In the side of a curtain robot a coil spring pulls a metal hook arm downward. The spring and the arm stand side by side, and this sliding piece joins them. Datum: the robot's middle; x outward, y rear, z up, arm at its lowest.

1. Spring: 6 mm across, on x 24.7, y 0, lower end at z −33.4. It pushes down with 18 to 38 N. A 3 mm guide rod inside it runs on past its end.
2. Arm: flat tongue facing outward at x 24.2, y 11–17.5, z −24 to −2. It has two pegs, 3.6 mm across and 1.9 high, at y 14.25, z −5.5 and −20.5, and between them a hole for a 2 mm screw that reaches x 28.2.
3. Track: a plate at x 22.1, rails at x 26.5 (y 3.5–4.7, 10.2–11.4 and 16.7–17.9), a side rib at y −3.3. Between the rails there is room to x 29.
4. Travel is 29 mm up, to a stop that meets the piece's top at z 27.
5. 100,000 a year.

The spring's line is 14.25 mm from the arm's, so 38 N also twists the joint with 540 N mm. That and the sliding settle the piece: injection-moulded acetal, which runs well on the plastic track.

A 4 mm thick foot takes the spring. Its 3.2 mm hole lets the guide rod pass with 0.2 mm of play, and a slide in the mould forms it. From the foot a spine, 4 mm deep, rises to z −2, where its end meets the upper stop. Three pockets leave walls of about 1.2 to 1.6 mm, so the spine does not sink.

Beside the spine a pad lies on the arm's tongue. Two tapered sockets take the pegs: 540 / 15 = 36 N each from the twist, so the screw only keeps the parts together. A boss out to x 28.3, between the rails, gives that screw 4.1 mm of pilot.

Clearances are 0.15 mm to the plate and 0.2 mm to the rails' faces and the side rib. The foot stands out past those faces and has 0.1 mm to the flank of the first rail.

CAD program (CadQuery, mm):

```python
"""Right slider."""

import math
import cadquery as cq

SEAM_X, SEAM_GAP = 22, 0.2
COVER_X = SEAM_X + SEAM_GAP / 2
RIB = 1.2
PLAY = 0.2  # between sliding mouldings
SLIP = 0.1  # of fittings that are shut in
PILOT_D = 1.6
BOSS_D = 4.4
SLIDE_X = COVER_X + 0.15
SLIDER_T, FOOT_T, FOOT_X, SLIDER_BOSS_X = 1.6, 4, 27.2, 28.3
SPRING_X, SPRING_Y, SPRING_Z, SPRING_WAY = 24.7, 0, (-33.4, 37.6), 6.6  # y 0 is right under the curtain rod
GUIDE_ROD_D = 3
ARM_X, ARM_T = 23.4, 5.8
SHANK_Y = (11, 17.5)
TONGUE_X, TONGUE_Z = 24.2, (-24, -2)  # the slider ends with it
ARM_SCREW_Z = sum(TONGUE_Z) / 2
ARM_PEG_PITCH = 15
ARM_PEG_D = 3.6
CAST_DRAFT = 3  # of the arm's cast pegs; their sockets follow it
CHANNEL_Y = (SPRING_Y - SPRING_WAY / 2, SPRING_Y + SPRING_WAY / 2)
SHANK_MID = sum(SHANK_Y) / 2


def around(middle, size):
    return middle - size / 2, middle + size / 2


def block(x, y, z):
    """A box that spans x, y and z."""
    return cq.Workplane("XY", origin=(x[0], y[0], z[0])).box(x[1] - x[0], y[1] - y[0], z[1] - z[0], centered=False)


def pocket(tip, root, y, z, draft):
    """A pocket along x that spans y and z at its tip and widens by the draft toward its root."""
    width, height = y[1] - y[0], z[1] - z[0]
    grow = 2 * (root - tip) * math.tan(math.radians(draft))
    return (
        cq.Workplane("YZ", origin=(tip, sum(y) / 2, sum(z) / 2))
        .rect(width, height)
        .workplane(offset=root - tip)
        .rect(width + grow, height + grow)
        .loft(ruled=True)
    )


def make_right_slider():
    (front, rear), top, seat = CHANNEL_Y, TONGUE_Z[1], SPRING_Z[0]
    base, outer, edge, bottom = SLIDE_X + SLIDER_T, ARM_X + ARM_T / 2, SHANK_Y[0] - 0.1, seat - FOOT_T

    # the spine
    slider = (
        block((SLIDE_X, outer), (rear, edge), (bottom, top))
        .edges("|X and >Y and <Z").fillet(2)
        .edges("|X and <Y and >Z").fillet(0.5)
    )
    cell = (top - seat - SLIDER_T) / 3
    for k in range(3):
        z = (seat + k * cell, seat + (k + 1) * cell - RIB * (k < 2))
        slider = slider.cut(pocket(base, outer, (rear + SLIDER_T, edge - SLIDER_T), z, 1))

    # the spring stands on this foot
    slider = slider.union(block((SLIDE_X, FOOT_X), (front + PLAY, rear + 0.1), (bottom, seat)))
    guide_hole = cq.Workplane("XY", origin=(SPRING_X, SPRING_Y, bottom)).circle((GUIDE_ROD_D + PLAY) / 2).extrude(FOOT_T)
    slider = slider.cut(guide_hole)

    # the pad for the arm's tongue
    slider = slider.union(block((TONGUE_X, outer), (edge, SHANK_Y[1]), TONGUE_Z))
    boss_r, boss_h = (BOSS_D - 1) / 2, SLIDER_BOSS_X - outer
    boss = cq.Solid.makeCone(
        boss_r + boss_h * math.tan(math.radians(12)), boss_r, boss_h,
        cq.Vector(outer, SHANK_MID, ARM_SCREW_Z), cq.Vector(1, 0, 0),
    )
    slider = slider.union(cq.Workplane(obj=boss))
    pilot = (
        cq.Workplane("YZ", origin=(TONGUE_X, SHANK_MID, ARM_SCREW_Z))
        .circle(PILOT_D / 2)
        .extrude(SLIDER_BOSS_X - TONGUE_X)
    )
    slider = slider.cut(pilot)
    socket_r, socket_h = (ARM_PEG_D + SLIP) / 2, outer - TONGUE_X
    for z in around(ARM_SCREW_Z, ARM_PEG_PITCH):
        socket = cq.Solid.makeCone(
            socket_r, socket_r - socket_h * math.tan(math.radians(CAST_DRAFT)), socket_h,
            cq.Vector(TONGUE_X, SHANK_MID, z), cq.Vector(1, 0, 0),
        )
        slider = slider.cut(cq.Workplane(obj=socket))
    return slider


result = make_right_slider()
```
